- This is the surface on which a dielectric liquid boils to cool a 300 W processor.
- It sits on a flat copper floor seen through a 69 x 49 mm window; the datum is the window's centre. The window's walls rise 7 mm above the floor, and the part must stay clear of them.
- Floor and part can go through a furnace at 900 °C before the walls are fitted.
- The bath is still, near 1 bar, and boils at 50 to 61 °C. Keep the mean flux under 20 W/cm² to avoid dry-out.
- Boiling should start only a few degrees above the bath's temperature.
- No flux, adhesive or loose particles may reach the liquid.
- Make 1,000 a year.

Boiling starts early where small cavities hold vapour, so I use porous copper: fine mesh sintered into a sheet, 60% open and 0.5 mm thick. Being copper, it can be sintered to the floor with no filler, which keeps flux and glue out of the pores.

At 20 W/cm² the heat needs 15 cm². I take 53 x 42 mm, or 22.3 cm², which brings the mean flux down to 13.5 W/cm². That leaves 8 mm to the window's end walls and 3.5 mm to its sides.

The sheet must not slide on its way into the furnace. Five dimples, 1.5 mm across and 0.1 mm deep, mark where it is tacked: one at the centre and four on a 10 mm square.

The outline is a plain rectangle, cut by laser under nitrogen so that the edges stay clean.

The model, in CadQuery:

```python
"""Boiling layer. Porous copper on which the liquid boils, with five dimples where it is tacked to the copper floor."""

import cadquery as cq

LAYER_L, LAYER_W, LAYER_T = 53, 42, 0.5
TACK_D, TACK_DEPTH, TACK_PITCH = 1.5, 0.1, 10
TACK_PLACES = [(0, 0), *[(x * TACK_PITCH / 2, y * TACK_PITCH / 2) for x in (-1, 1) for y in (-1, 1)]]

layer = (
    cq.Workplane("XY")
    .rect(LAYER_L, LAYER_W)
    .extrude(LAYER_T)
    .faces(">Z")
    .workplane()
    .pushPoints(TACK_PLACES)
    .hole(TACK_D, TACK_DEPTH)
)

result = layer
```
